In a stereo viewer, two level sight lines run rearward, 28 mm either side of the middle. Design the piece that holds the two mirrors which turn them outward by 90°.

Zero is in the middle, at the lines' height, at the depth where they meet the mirrors. Each mirror is glass, 84 wide, 68 high and 3 thick, 43 g, and is centred on that height. It sits on a 50 × 50 × 0.8 mm foam pad behind its middle. Its reflecting face passes through the point 28 out, 0 back, and has its middle 36 out, 8 back.

A steel shelf, 5 mm thick, has its underside 45 above zero, with two 4.5 mm holes at 22 either side, 28 back. In front, the lens carrier ends 36 ahead of zero, but for a rib in the middle, 16 wide: below zero it slopes back, to 26.5 ahead at the mirrors' lower edge and 19 ahead at 61 down. The displays warm the air. The load is only the mirrors' weight, but their angle must hold. 60 a year.

Two right-angle turns in opposite directions call for two faces at 45°, back to back, so the mount is a wedge with its edge toward the eyes. Each face lies 3.8 mm behind its mirror's reflecting surface: 3 mm of glass and 0.8 mm of foam. Both faces belong to one piece, so their angle to each other needs no setting.

It is printed in PA12. Nylon grows with warmth more than glass does; the foam at the middle of each mirror lets it move without bending the glass.

The wedge is 128 mm wide and 79 mm high, enough to back the mirrors. It is hollow from below, with slanted walls of 4.2 mm and a back of 7 mm. The top 16 mm stay solid for two 3.3 mm screw holes, 14 mm deep. Tapping screws 16 mm long pass the shelf and bite 11 mm.

CAD program (CadQuery, mm):

```python
"""Roof mirror mount. The brief's zero lies at x = 0, y = -42, z = -109; y runs rearward, z up."""

import math
import cadquery as cq

EYE_X = 28
EYE_Z = -109
SHELF_Z = -64
SIGHT_Y = -42
MIRROR_T = 3
MIRROR_TAPE = (50, 50, 0.8)  # a foam pad behind the middle of each mirror lets the nylon grow without bending the glass
ROOF_SCREWS = [(-22, -14), (22, -14)]

MIRROR_SEAT = MIRROR_T + MIRROR_TAPE[2]

apex, half = SIGHT_Y - EYE_X + MIRROR_SEAT * math.sqrt(2), 64
plan = [(0, apex), (half, apex + half), (half, apex + half + 5), (-half, apex + half + 5), (-half, apex + half)]
pocket = [(0, apex + 6), (half - 8, apex + half - 2), (8 - half, apex + half - 2)]
bottom = EYE_Z - 34

result = (
    cq.Workplane("XY", origin=(0, 0, bottom))
    .polyline(plan)
    .close()
    .extrude(SHELF_Z - bottom)
    .polyline(pocket)
    .close()
    .cutBlind(SHELF_Z - 16 - bottom)
    .copyWorkplane(cq.Workplane("XY", origin=(0, 0, SHELF_Z)))
    .pushPoints(ROOF_SCREWS)
    .hole(3.3, 14)
)
```
